- Housing of a rotary cutter. It carries the engine and alternator (18 kg) and is raised and lowered between two side plates.
- Datum: the crankshaft axis at the engine's mounting face.
- Engine: 60 mm boss, three M8 on a 203 mm circle at 75°, 180° and 285° from straight back.
- Alternator: axis 138 mm behind, adjustable 13 mm forward and 25 mm back; two M8 at ±78 mm; its 22 mm shaft passes down.
- Knives: 550 mm circle, underside 86 mm down.
- Side plates: inner faces at ±286 mm. With the housing fully raised, a frame tube lies 307 mm behind, 83 mm down; the housing swings forward, away from it, as it is lowered.
- Four lifting brackets are welded on top, 138 mm ahead and 92 mm behind, at ±259.5 mm.
- Rubber flaps, 550 mm wide and 4 mm thick, hang front and rear on eleven M6 bolts at 50 mm pitch, 22 mm down.
- A belt guard needs four M6 threads underneath, 75 mm ahead and 223 mm behind, at ±40 mm.
- Thrown stones, wet grass. 500 a year.

The side plates and the knife circle leave 11 mm a side for clearance, wall and clearance again. A 2.5 mm skirt with its outside at 282 mm keeps 4 mm to the side plate and 4.5 mm to the knife tips.

Skirts and rear wall are 90 mm deep, so they end 4 mm below the knives and stop stones. The rear wall stands 291 mm behind the axis. That leaves 13.5 mm to the knives inside, and 12 mm between the flap and the frame tube.

The front must let grass in standing. It has only a 38 mm lip, about 80 mm ahead of the knife circle, from which the flap hangs.

One S235 sheet gives all this by laser cutting and four folds, with the corners welded. The alternator gets two 9 mm slots for its bolts and a 30 mm slot for its shaft, each with 38 mm of travel. Press-in M6 nuts take the guard's screws, since 2.5 mm is too thin to tap.

The model, in build123d:

```python
"""Deck pan. Its top lies on z = 0; x runs to the rear, with the crankshaft's axis at x = 35. DECK_Z, FLAP_BOLT_Z and SKIRT_HOLE count heights from the ground. Skirts and rear wall reach below the knives and are welded at the corners; only the front has a short lip, far from the knives."""

import math
from build123d import *

LEFT, RIGHT = SIDES = (-1, 1)
UP = (Align.CENTER, Align.CENTER, Align.MIN)
CLEAR = {3: 3.4, 4: 4.5, 5: 5.5, 6: 6.6, 8: 9, 10: 11, 12: 13}  # clearance holes
CLINCH = {5: (6.4, 8.7, 2), 6: (8.7, 11, 4)}  # self-clinching nuts: hole, body, height
CORNER_GAP = 0.5  # where two folded walls meet
DECK_X, DECK_Y, DECK_Z, DECK_T, DECK_SKIRT, DECK_LIP = (-322, 326), 282, 236, 2.5, 90, 38
SKIRT_HOLE = (-308, 220)  # spare hole in each skirt
FLAP_BOLT_Z = 214
FLAP_BOLTS = 11
FLAP_PITCH = 50
ENGINE_X = 35
ENGINE_PCD = 203
ENGINE_BOSS = 60
BELT_C = 138
ALTERNATOR_X = ENGINE_X + BELT_C
ALTERNATOR_EAR = 78
BELT_SLOT = (-13, 25)  # the alternator's travel: to put the belt on, and to take it up
GUARD_X = (-27, 245)
GUARD_FLANGE = 22
GUARD_SCREW_Y = 40


def polar(r, angle, about=(0, 0)):
    return (about[0] + r * math.cos(math.radians(angle)), about[1] + r * math.sin(math.radians(angle)))


def shifted(a, b):
    return (a[0] + b[0], a[1] + b[1])


def profile(*corners):
    """A closed outline through corners (x, y) or (x, y, radius)."""
    points, arcs = [Vector(c[:2]) for c in corners], []
    for a, b, c, corner in zip(points[-1:] + points, points, points[1:] + points[:1], corners):
        r, u, v = (corner[2] if len(corner) > 2 else 0), (a - b).normalized(), (c - b).normalized()
        half = math.radians(u.get_angle(v)) / 2
        arcs.append((b + u * r / math.tan(half), b + (u + v).normalized() * r * (1 / math.sin(half) - 1), b + v * r / math.tan(half)) if r else (b,))
    with BuildSketch() as sketch:
        with BuildLine():
            for arc, following in zip(arcs, arcs[1:] + arcs[:1]):
                if len(arc) == 3:
                    ThreePointArc(*arc)
                if (following[0] - arc[-1]).length > 1e-6:
                    Line(arc[-1], following[0])
        make_face()
    return sketch.sketch


def folded(t, *corners):
    """The section of a sheet that lies left of the line through corners; a corner's third number is its inner radius."""
    points = [Vector(c[:2]) for c in corners]
    ways = [(b - a).normalized() for a, b in zip(points, points[1:])]
    near, far = [], []
    for p, corner, u, v in zip(points, corners, ways[:1] + ways, ways + ways[-1:]):
        q = p + Vector(-u.Y - v.Y, u.X + v.X) * t / (1 + u.dot(v))
        radii = (0, 0) if len(corner) < 3 else (corner[2] + t, corner[2]) if u.cross(v).Z > 0 else (corner[2], corner[2] + t)
        near.append((p.X, p.Y, radii[0]))
        far.append((q.X, q.Y, radii[1]))
    return profile(*near, *far[::-1])


def pan(xs, half, t, ends, sides, flange=0):
    """A sheet on z = 0 between xs and to +-half, with its ends and sides folded up so high; the ends may have a flange folded outward."""
    rims = [[(x + way * flange, high - t), (x, high - t, t)] if flange else [(x, high)] for way, x, high in zip(SIDES, xs, ends)]
    with BuildPart() as part:
        with BuildSketch(Plane.XZ):
            add(folded(t, *rims[0], (xs[0], 0, t), (xs[1], 0, t), *rims[1][::-1]))
        extrude(amount=half - 3 * t, both=True)
        with BuildSketch(Plane.YZ.offset(sum(xs) / 2)):
            add(folded(t, (-half, sides), (-half, 0, t), (half, 0, t), (half, sides)))
        extrude(amount=(xs[1] - xs[0]) / 2 - 3 * t, both=True)
        for way, x, high in zip(SIDES, xs, ends):  # the walls close the corners above the reliefs
            with Locations((sum(xs) / 2, way * (half - t / 2), 3 * t)):
                Box(xs[1] - xs[0], t, sides - 3 * t, align=UP)
            with Locations((x - way * t / 2, 0, 3 * t)):
                Box(t, 2 * (half - t - CORNER_GAP), high - (6 if flange else 3) * t, align=UP)
    return part.part


def on_side(s, x, y, z):
    """The place of a piece that is built for the left side and turned round for the right."""
    return Pos(x, s * y, z) * Rot(0, 0, 0 if s == LEFT else 180)


def outward(s, at, y):
    return on_side(s, at[0], y, at[1]) * Rot(90, 0, 0)


def rearward(x, at):
    return Location(Plane(origin=(x, *at), x_dir=(0, 1, 0), z_dir=(1, 0, 0)))


FLIP = Rot(180, 0, 0)
ENGINE_BOLTS = [polar(ENGINE_PCD / 2, a, (ENGINE_X, 0)) for a in (75, 285, 180)]
GUARD_SCREWS = [(x + way * (GUARD_FLANGE - 9), s * GUARD_SCREW_Y) for way, x in zip(SIDES, GUARD_X) for s in SIDES]
FLAP_BOLT_Y = [(k - (FLAP_BOLTS - 1) / 2) * FLAP_PITCH for k in range(FLAP_BOLTS)]


def belt_slots(width, ys):
    with BuildSketch() as slots:
        with Locations(*[(ALTERNATOR_X + sum(BELT_SLOT) / 2, y) for y in ys]):
            SlotCenterToCenter(BELT_SLOT[1] - BELT_SLOT[0], width)
    return slots.sketch


with BuildPart() as deck:
    add(FLIP * pan(DECK_X, DECK_Y, DECK_T, (DECK_LIP, DECK_SKIRT), DECK_SKIRT))
    with BuildSketch():
        for d, places in ((ENGINE_BOSS + 0.6, [(ENGINE_X, 0)]), (CLEAR[8], ENGINE_BOLTS), (CLINCH[6][0], GUARD_SCREWS)):
            with Locations(*places):
                Circle(d / 2)
        add(belt_slots(CLEAR[8], (-ALTERNATOR_EAR, ALTERNATOR_EAR)))
        add(belt_slots(30, (0,)))
    extrude(amount=-DECK_T, mode=Mode.SUBTRACT)
    with Locations(*[rearward(DECK_X[1], (y, FLAP_BOLT_Z - DECK_Z)) for y in FLAP_BOLT_Y]):
        Hole(CLEAR[6] / 2)
    with Locations(outward(LEFT, shifted(SKIRT_HOLE, (0, -DECK_Z)), DECK_Y)):
        Hole(CLEAR[6] / 2)

result = deck.part
```
